An emergency stop button sits in each flank of a driverless tractor, where anyone walking beside it can strike it with a flat hand, yet a passing cart must not. The button has a 22 mm threaded body and an 82 mm head whose top stands 56 mm above its mounting face; the flank has a window 178 mm long and 146 mm high, and the housing we need starts at a frame plate whose inner face is 3.5 mm behind the outer skin. It is hosed and rained on; make 200 a year.

The button has to lie below the skin with room for a hand round it, so I sink it in an open box. The floor is 60 mm behind the frame's inner face. The head's top then lies 60 - 56 + 3.5 = 7.5 mm inside the outer skin, out of a cart's way.

Inside, the box is 180 × 148 mm, 1 mm larger than the window on every side, so its edges hide behind the skin. That leaves 49 mm beside the head and 33 mm above and below it for fingers that pull the button out again.

It is a single blank of 2 mm DC01, laser-cut, with four walls folded up and their corners welded. At 200 a year a drawing tool wouldn't pay. A 22.5 mm hole in the middle of the floor takes the button.

The lower wall lies 1 mm below the window's edge, so without drains water from hose and rain would stand behind that lip and in time rust the corners. The flank rises 5° toward the nose, which sends the water to the wall's rear end. So the wall has an 8 mm hole 8 mm from each end, midway between floor and rim, laser-cut with the blank. In the 4 mm between hole and corner, water can stand no more than 4 × tan 5° = 0.35 mm deep. The upper wall has the same two holes, so one box serves both flanks, whichever way up it is welded in. The water drips into the hull, which has drains of its own.

CAD program (CadQuery, mm):

```python
"""Stop recess, drawn lying on its back: z points out of the flank, and the frame plate's inner face is z = 0."""

import cadquery as cq

BEND_R = {1.5: 2, 2: 2.5, 3: 3.5, 4: 5, 5: 6.5, 6: 7.5, 10: 22.5}  # inside radius by sheet thickness
PANEL_HOLE = 22.5
STOP_WINDOW = (178, 146)
STOP_DEPTH = 60
DRAIN_D, DRAIN_END = 8, 8  # diameter, and distance of its middle from the wall's end


def channel(plane, half, side_plane, side_half, depth, t):
    """A floor with two opposite walls bent up from it: its section on one plane, trimmed to its side view on the other."""
    r = BEND_R[t]
    flat, outer = half - r, half + t
    section = (
        cq.Workplane(plane)
        .moveTo(-outer, 0)
        .lineTo(-outer, r - depth)
        .tangentArcPoint((-flat, -depth - t), relative=False)
        .lineTo(flat, -depth - t)
        .tangentArcPoint((outer, r - depth), relative=False)
        .lineTo(outer, 0)
        .lineTo(half, 0)
        .lineTo(half, r - depth)
        .tangentArcPoint((flat, -depth), relative=False)
        .lineTo(-flat, -depth)
        .tangentArcPoint((-half, r - depth), relative=False)
        .lineTo(-half, 0)
        .close()
        .extrude(side_half, both=True)
    )
    end = [(r, -t), (r, r), (0.2, r + 1), (0.2, depth)]
    right = [(side_half - inset, h - depth) for inset, h in end]
    left = [(-y, z) for y, z in reversed(right)]
    side = cq.Workplane(side_plane).polyline(right + left).close().extrude(outer + 1, both=True)
    return section.intersect(side)


def pan(length, width, depth, t):
    """An open tray: its rim lies on z = 0, its floor depth below."""
    return channel("XZ", length / 2, "YZ", width / 2, depth, t).union(
        channel("YZ", width / 2, "XZ", length / 2, depth, t)
    )


recess = pan(STOP_WINDOW[0] + 2, STOP_WINDOW[1] + 2, STOP_DEPTH, 2)
recess = recess.cut(cq.Workplane("XY").circle(PANEL_HOLE / 2).extrude(-80))

# drains through both long walls, since either may lie below
drain_x = STOP_WINDOW[0] / 2 + 1 - DRAIN_END
drains = (
    cq.Workplane("XZ")
    .pushPoints([(drain_x, -STOP_DEPTH / 2), (-drain_x, -STOP_DEPTH / 2)])
    .circle(DRAIN_D / 2)
    .extrude(80, both=True)
)

result = recess.cut(drains)
```
